A robot's front cover slides rearward round the foot of its fixed tower. Between the cover's flat top and the tower's lower edge a gap of 4.5 mm remains, and up to 2 mm less where the formed cover comes out thick. Close it to litter, dust and feathers. Water that gets past does no harm.

- Tower foot at the cover's level, measured from the tower's flat back and the midline: sides at 238 mm, drawing in by 3 degrees to a front at 170 mm, with 18 mm corners. The middle of the front stands 6 mm further forward, across 184 mm each side, easing back by 190 mm.
- Going up, that middle part leans back by 11 degrees, and the front beside it by 4. The sides stand upright.
- The tower's flat back runs down through a slot in the cover as far as 176 mm each side of the midline. From there out to the sides, the gap is open at the back too.
- The cover comes off often, by hand, without anything being undone at this joint.
- Free width on the cover round the foot: 35 mm. Ahead of the foot's two front corners the cover begins to curve down, by about 3 mm over the first 15 mm.
- 50 a year.

Anything squeezed inside the gap would drag each time the cover slides. I put the seal round the foot instead: a collar glued on the cover, open at the back, which closes round the tower as the cover comes home and passes under nothing.

It is cut flat from 8 mm closed-cell EPDM foam, which doesn't soak up water. Over a 4.5 mm gap, 8 mm of height laps 3.5 mm up the tower, and more on a thick cover.

The inner edge has the shape of the foot's outline, but lies 3 mm further rearward along the whole front and 1 mm further in along each side. The band is 9 mm wide along the sides, 11 mm in front of the middle, and 17 mm beside it, where the outer edge runs straight on. Outer corners have a 26 mm radius, and the band widens from 9 to 17 mm round them. There the soft foam bends down with the cover.

Because the tower leans back, foam cut to the outline itself would stand 0.9 to 1.6 mm off the middle of the front, and 0.3 to 0.6 mm off the front beside it. Along the sides it would only touch. That would keep litter out, but neither water, which the brief allows, nor dust, which it doesn't. With its inner edge moved in, the tower squeezes the foam by 1.4 to 2.1 mm at the middle of the front, by 2.4 to 2.7 mm beside it and by 1 mm along the sides. As the sides draw in by 3 degrees, they rub on the foam only over the last 19 mm of the cover's way.

The collar alone leaves the gap open at the back, 62 mm long and 4.5 mm high on each side. Foam on the cover can't close it, as it would have to pass under the tower. I ask the tower's designer for two strips of 1 mm EPDM rubber, 70 x 15 mm, glued to the rear of the tower's back, from 176 mm off the midline to the collar's outer edge. They hang 5 mm below the tower's edge and brush the cover lightly as it slides. Until they are on, dust gets in there.

The tower's back is a 2 mm sheet, and the strips lie behind it. A collar that ended at the sheet's front face would leave a 2 mm slit before each strip. So its ends run on 3 mm, and push the strips' free ends back by 1 mm as the cover comes home.

The part in OpenSCAD (millimetres):

```openscad
// Trim. A foam collar on the cover. It closes round the tower's foot as the cover slides home, and passes under nothing.
//
// x points forward, with the tower's flat back at x = 210; y = 0 is the midline, and z = 0 the cover's top.

$fn = 120;
eps = 0.01;

DRAFT = 3;
TOWER_X = 210;
TOWER_Y = 238;
TRIM_T = 8;
TRUNK_X = 380;
CHEST_X = 386;
CHEST_Y = 190;
FRONT_LAP = 3;  // the inner edge lies this far inside the foot's outline, as the front leans back by up to 1.6 over the foam's height
SIDE_LAP = 1;
TAIL = 3;  // the ends pass the tower's back, a sheet that reaches 2 behind x = 210, and press on its rubber strips

function flank_y(x) = TOWER_Y - (x - TOWER_X) * tan(DRAFT);

back = TOWER_X - TAIL;
front = CHEST_X + TRIM_T;
trunk = TRUNK_X - FRONT_LAP;

// Drafted flanks, moved out by side, with the two front corners rounded
module outline(x0, x1, side, radius) {
    y0 = flank_y(x0) + side;
    x = x1 - radius;
    y = flank_y(x) + side - radius / cos(DRAFT);
    hull() {
        polygon([[x0, -y0], [x0 + eps, 0], [x0, y0]]);
        for (s = [-1, 1])
            translate([x, s * y]) circle(radius);
    }
}

module outer() {
    outline(back, front, TRIM_T, 18 + TRIM_T);
}

module inner() {
    outline(back - eps, trunk, -SIDE_LAP, 18);
    // the chest stands forward of the trunk
    polygon([
        [TOWER_X, -CHEST_Y],
        [trunk, -CHEST_Y],
        [CHEST_X - FRONT_LAP, -(CHEST_Y - 6)],
        [CHEST_X - FRONT_LAP, CHEST_Y - 6],
        [trunk, CHEST_Y],
        [TOWER_X, CHEST_Y]
    ]);
}

linear_extrude(TRIM_T)
    difference() {
        outer();
        inner();
    }
```
